- Purpose: stop the latch lever of a drone's folding arm from opening in flight. Closing the lever must set it by itself; only a thumb may release it.
- Datum: midway between two M3 threads, 10 mm apart across the arm, on a flat seat. x runs out along the arm, y towards the arm's axis, z up from the seat.
- The seat ends at x +6.
- Shut lever: its top is 0.5 mm below the seat's plane; its outer face is straight from x 56 to 84, at y +3. It opens towards -y.
- Release with a thumb force under 10 N.
- Vibration from the rotors, sun, chemicals, 0 to 40 °C.
- 4,800 a year.

A leaf that is its own spring does this in one piece, with no pivot to clog. I mould it in glass-filled nylon, 2.8 mm thick, screwed down at the seat and free from x +6 outward.

Its tooth hangs 3 mm below the seat's plane, between x 56 and 66, so it overlaps the lever by 2.5 mm and stands 0.5 mm behind it. The side facing the open lever is a ramp: the closing lever lifts the tooth and lets it drop. The other side is steep, so the lever can't push its way out.

The leaf runs on past the tooth to x 78 as a thumb tab. With about 17 mm of width and a modulus of 6 GPa, lifting the tooth by 2.5 mm takes some 6 N at the thumb and strains the root by under 0.4 %, which the material stands again and again. The plan narrows towards the tip.

CAD program (CadQuery, mm):

```python
"""Safety catch. A leaf beside the lever: the closing lever lifts its tooth, and only a thumb lifts it again.
The origin lies on the arm's axis; the brief's datum is at (78, -45, 11.5), and the axes point the same way."""

import cadquery as cq

DRAFT = 1
LATCH_Y = -49
SEAT_HALF = 11.5
SAFETY_T = 2.8
SAFETY_TOOTH = 3
SAFETY_ROOT = 84
SAFETY_X = (134, 144)
SAFETY_SCREWS = [(78, -50), (78, -40)]

LEVER_BACK = 7

face, (x0, x1) = LATCH_Y + LEVER_BACK - 0.5, SAFETY_X

outline = (
    cq.Sketch()
    .polygon([
        (73, -36),
        (73, -54),
        (x1 + 12, -54),
        (x1 + 12, -45),
        (x1, -39),
        (SAFETY_ROOT, -36),
        (73, -36),
    ])
    .vertices()
    .fillet(3)
)
leaf = (
    cq.Workplane("XY", origin=(0, 0, SEAT_HALF))
    .placeSketch(outline)
    .extrude(SAFETY_T, taper=DRAFT)
)

ramp = (
    cq.Workplane("YZ", origin=(x0, 0, 0))
    .polyline([
        (face + 1, SEAT_HALF),
        (face - 8, SEAT_HALF),
        (face + 1, SEAT_HALF - SAFETY_TOOTH - 1),
    ])
    .close()
    .extrude(x1 - x0)
)
tooth = (
    cq.Workplane(cq.Plane(((x0 + x1) / 2, face - 4.5, SEAT_HALF), (1, 0, 0), (0, 0, -1)))
    .rect(x1 - x0, 9)
    .extrude(SAFETY_TOOTH, taper=0.6)
    .intersect(ramp)
)

result = (
    leaf.union(tooth)
    .faces(">Z")
    .workplane(origin=(0, 0, 0))
    .pushPoints(SAFETY_SCREWS)
    .hole(3.2)
)
```
